- Keeps a collimating lens in its cell without ever clamping the glass hard, whatever the fitter's torque or the temperature.
- Datum: a shoulder in the aluminium cell, 27.25 mm inside. An M30 x 0.75 internal thread starts 1.3 mm outward of it, and the cell ends at 4.64 mm.
- Inward of the shoulder, the back of a steel lens spacer lies 1.32 mm away, nominally. Spacers are faced in grades 0.04 mm apart, and each lens gets the one that leaves a gap of 0.10 to 0.15 mm to the part.
- A wave spring, 23.6 mm inside and 26.8 mm outside, presses the spacer with 15 N when squeezed into those 1.32 mm. It needs centring.
- If the head is knocked, the spacer may lift by 0.15 mm at most.
- A parallel laser beam 20 mm wide, of 1070 nm, passes through. Stray light should not be reflected.
- The part must not stand out of the cell. 500 a year.

To keep tightening torque off the glass, the ring stops on the cell's shoulder and only the spring presses the lens. It is aluminium 6061 like the cell, so both grow alike with heat. It is turned, threaded and anodised black against reflections. The black must be an inorganic one, such as cobalt sulphide: the usual organic dyes reflect much of the light at 1070 nm.

The threaded body is 4.6 mm long and ends just inside the cell. Ahead of it a nose of 23.2 mm centres the wave spring. The nose is 1.2 mm long, so it stays 0.10 to 0.15 mm off the spacer picked for the lens: the spring works freely, but a knock can't lift the lens further.

The 21.5 mm bore leaves 0.75 mm around the beam. Two blind holes, 1.5 mm wide and 2.5 mm deep, take a pin spanner. They sit 12.6 mm from the axis, with 1.1 mm of metal toward the bore, and need no slot across the thread.

The part in FreeCAD (millimetres):

```python
"""Retainer. z = 0 is the nose's end, toward the lens; z points out of the cell, whose shoulder lies at z = 1.2."""

import FreeCAD as App
import Part
from FreeCAD import Vector
from math import cos, radians, sin, tan

LEAD = 0.5  # lead-in chamfers
RETAINER_D, RETAINER_BORE_D, RETAINER_THREAD_L = 30, 21.5, 4.6  # M30 x 0.75
RETAINER_NOSE_D, RETAINER_NOSE_L, SPANNER_HOLE_D, SPANNER_HOLE_L, SPANNER_R = 23.2, 1.2, 1.5, 2.5, 12.6
RETAINER_L = RETAINER_NOSE_L + RETAINER_THREAD_L
DRILL_POINT = 118


def step(d, z0, z1):
    """A turned diameter between two planes."""
    return Part.makeCylinder(d / 2, abs(z1 - z0), Vector(0, 0, min(z0, z1)))


def point_length(d):
    return d / 2 / tan(radians(DRILL_POINT / 2))


def drilling(d, depth):
    """A drilled hole from z = 0 down, with the drill's point."""
    point = Part.makeCone(d / 2, 0, point_length(d), Vector(0, 0, -depth), Vector(0, 0, -1))
    return step(d, -depth, 0).fuse(point)


def polar(r, count, start=0):
    return [(r * cos(radians(start + 360 * k / count)), r * sin(radians(start + 360 * k / count))) for k in range(count)]


SPANNER_PLACES = polar(SPANNER_R, 2)

spanner_hole = drilling(SPANNER_HOLE_D, SPANNER_HOLE_L)

thread = step(RETAINER_D, RETAINER_NOSE_L, RETAINER_L)
thread = thread.makeChamfer(LEAD, [e for e in thread.Edges if isinstance(e.Curve, Part.Circle)])

retainer = step(RETAINER_NOSE_D, 0, RETAINER_NOSE_L).fuse(thread)
retainer = retainer.cut(step(RETAINER_BORE_D, 0, RETAINER_L))
for x, y in SPANNER_PLACES:
    retainer = retainer.cut(spanner_hole.translated(Vector(x, y, RETAINER_L)))

result = retainer.removeSplitter()
Part.show(result)
```
